The tube of an electric lifting ram is closed by a guide sleeve, and four long rods clamp sleeve and tube to the ram's housing. What is wanted is the part at the far end on which the rods pull; 120 a year.

From the ram's axis:
- The sleeve's flat end is 68 mm across.
- A pressed-in bush, 39 mm outside, ends flush with it and must not creep out.
- A 35 mm push tube slides through and must not be touched.
- The M6 rods lie at ±39 mm sideways and ±15 mm up and down, with nuts on the outside.
- If the ram is driven against its end stop, it pushes the sleeve outward with up to 12 kN.

At the end stop each rod pulls with 3 kN, leaving aside how tight its nut is. The rods lie outside the sleeve, so the part bends over the sleeve's edge. Two rods with 6 kN act 8.5 mm beyond it, which makes 51 N m. Beside the middle hole only 18 mm of the width is left, 8 mm thick. There that is up to 266 MPa, above the 235 at which S235 yields, so a plate of S235 may take a slight bow. This one is therefore made of S355, which yields at 355; it must still be tested at the full 12 kN.

The nuts bend the plate in the same way. They are tightened to 3 kN a rod and no more, which takes 3.6 N m beyond the torque that turns them before they seat. The 10 N m usual for M6 would give some 8 kN a rod and bend even S355.

At the end stop the two pulls don't simply add up. The push mostly takes load off the clamped tube, 68 mm outside and 63 inside, whose 514 mm² of steel stand against the rods' 80. Only some 13% of the push reaches the rods, which then pull with 3.4 kN each. That makes some 300 MPa in the plate, which S355 still bears.

It is a flat plate of 96 × 56 × 8 mm, laser-cut with all its holes and zinc plated.

The middle hole does two jobs. At 38 mm it clears the push tube by 1.5 mm all round, yet covers the bush's edge by 0.5 mm and keeps it in. The rod holes are 6.6 mm, since the sleeve, not this plate, centres the ram.

CAD program (FreeCAD, mm):

```python
"""Tie plate. Four rods draw it down on the guide sleeve, here called gland, whose end lies at z = 0."""

import FreeCAD as App
import Part
from FreeCAD import Vector

THRUST_SCREWS = (39, 15)
GLAND_BORE = 39
TIE_PLATE_SIZE = (96, 56)
TIE_PLATE_T = 8  # of S355; S235 may bow at the end stop


def four(x, y):
    return [(x, y), (-x, y), (-x, -y), (x, -y)]


def holes(points, d):
    return [Part.makeCylinder(d / 2, TIE_PLATE_T, Vector(x, y, 0)) for x, y in points]


length, width = TIE_PLATE_SIZE
plate = Part.makeBox(length, width, TIE_PLATE_T, Vector(-length / 2, -width / 2, 0))
plate = plate.makeFillet(10, [e for e in plate.Edges if e.BoundBox.ZLength > TIE_PLATE_T / 2])
plate = plate.cut(holes([(0, 0)], GLAND_BORE - 1) + holes(four(*THRUST_SCREWS), 6.6))

result = plate
Part.show(result)
```
